This is the sliding bolt of a ring-shaped necklace clasp, 300 a year. It runs in a curved bore of 2.2 mm diameter and 5.7 mm centre-line radius. Angles are from the mouth it comes out of, positive into the bore.

- Travel is 45°. Open, nothing may stand out of the mouth. Shut, the bolt crosses to the opposite mouth, whose face is parallel to the first and 3.1 mm from it. That puts it at -33° on the centre line, and at -42° on the bore's inner side. It may sit 0.4 mm out of line.
- A knob screws in radially from outside, at 18.5° when shut. Its 1.5 mm shoulder seats 6.6 mm from the ring's centre. The stem below is 1.8 mm long: plain for 0.9 mm, then M1.2 x 0.25, with a 0.15 mm chamfer at the tip. It must not stick out underneath.
- The bore's outer side is slotted as far as 70°. The spring behind the bolt must never lie under the slot, and needs at least 15 mm of centre line before its seat at 226°.

A connector may pull sideways on the bolt in the gap with 27 N. Sweat gets in.

The bore is an arc, so the bolt is one too: 2.0 mm rod in 316 stainless, bent to the same 5.7 mm radius. The 0.2 mm of play allows for a bent bore that isn't quite round.

It spans 116°, from -45° to 71° when shut. Drawn back 45°, the tip is flush with the mouth. The tail stays just beyond the slot, and leaves the spring 155°, or 15.4 mm.

The nose has a cone at 25° to its axis, 0.8 mm long, down to a 1.25 mm tip. It finds the 2.2 mm mouth from 0.47 mm off centre. The 2.0 mm body behind it can't always follow: it has 0.1 mm of room in that mouth, and tilting in its guide gives it about 0.15 mm more toward or away from the ring's centre. So it goes home in a mouth 0.25 mm out that way, not 0.4 mm. The ring's designer is therefore asked to have it trued until the mouth is within 0.2 mm. That is done with the spring and then the bolt already in it, as a 116° bolt can't pass the 33° gap of a flat ring. The bolt is the gauge: let go, it must go home on its spring alone.

For the knob, a flat 0.1 mm deep is ground as a seat. The hole is 1.25 mm wide for the stem's plain length and tapped below. It is 1.9 mm deep in all, so on the hole's axis a 1.8 mm stem ends 0.1 mm inside. But the bolt's underside is round, and 0.45 mm to the side, at the rim of the stem's tip, it has risen 0.107 mm. There such a stem stands out by 0.007 mm, so the knob's designer is asked for one 1.7 mm long. Its rim ends 0.093 mm inside, and it keeps 0.65 mm of full thread, or 2.6 turns.

A 27 N pull at mid-gap gives about 27 x 3.1 / 4 / 0.785 = 27 MPa, which is little.

The model, in CadQuery, draws only the bolt, which is the same for either stem:

```python
"""Bolt."""

from math import radians, tan
import cadquery as cq

RING_R = 5.7
TUBE_D = 2.8
WALL = 0.3
BOLT_PLAY = 0.2
BORE = TUBE_D - 2 * WALL
KNOB_AT = 18.5
STROKE = 45
BOLT_D, NOSE_AT = BORE - BOLT_PLAY, -STROKE  # drawn right back, the nose is flush with the mouth
NOSE_L, NOSE_ANGLE, TAIL, CHAMFER = 0.8, 25, 71, 0.1  # a cone leads the nose in; the tail keeps the spring beyond the slot
STEM_D = 1.2
SEAT_DEPTH, PILOT_L, PILOT_HOLE = 0.1, 0.9, 1.25  # its shoulder seats on a flat, and its plain length takes the bending
SEAT_R = RING_R + BOLT_D / 2 - SEAT_DEPTH
NOSE_SLOPE = tan(radians(NOSE_ANGLE))
NOSE_CONE = [(BOLT_D / 2 + (along - NOSE_L) * NOSE_SLOPE, along) for along in (0, 2 * NOSE_L)]  # radius, and distance from the tip

tip = cq.Workplane("XY").transformed(rotate=(0, 0, NOSE_AT)).center(RING_R, 0)
seat = cq.Workplane("YZ").transformed(rotate=(0, KNOB_AT, 0)).workplane(offset=SEAT_R)

bolt = (
    cq.Workplane("XZ")
    .moveTo(RING_R, 0)
    .circle(BOLT_D / 2)
    .revolve(TAIL - NOSE_AT, (0, 0, 0), (0, 1, 0))
    .rotate((0, 0, 0), (0, 0, 1), NOSE_AT)
)
bolt = bolt.faces("%PLANE").faces(">Y").edges().chamfer(CHAMFER)

nose = (
    tip.polyline([(NOSE_CONE[1][0], 0), *reversed(NOSE_CONE)])
    .close()
    .revolve(360, (0, 0, 0), (0, 1, 0))
)
flat = seat.rect(2 * BOLT_D, 2 * BOLT_D).extrude(BOLT_D)

result = (
    bolt.cut(nose)
    .cut(flat)
    .copyWorkplane(seat)
    .cboreHole(STEM_D, PILOT_HOLE, PILOT_L)
)
```
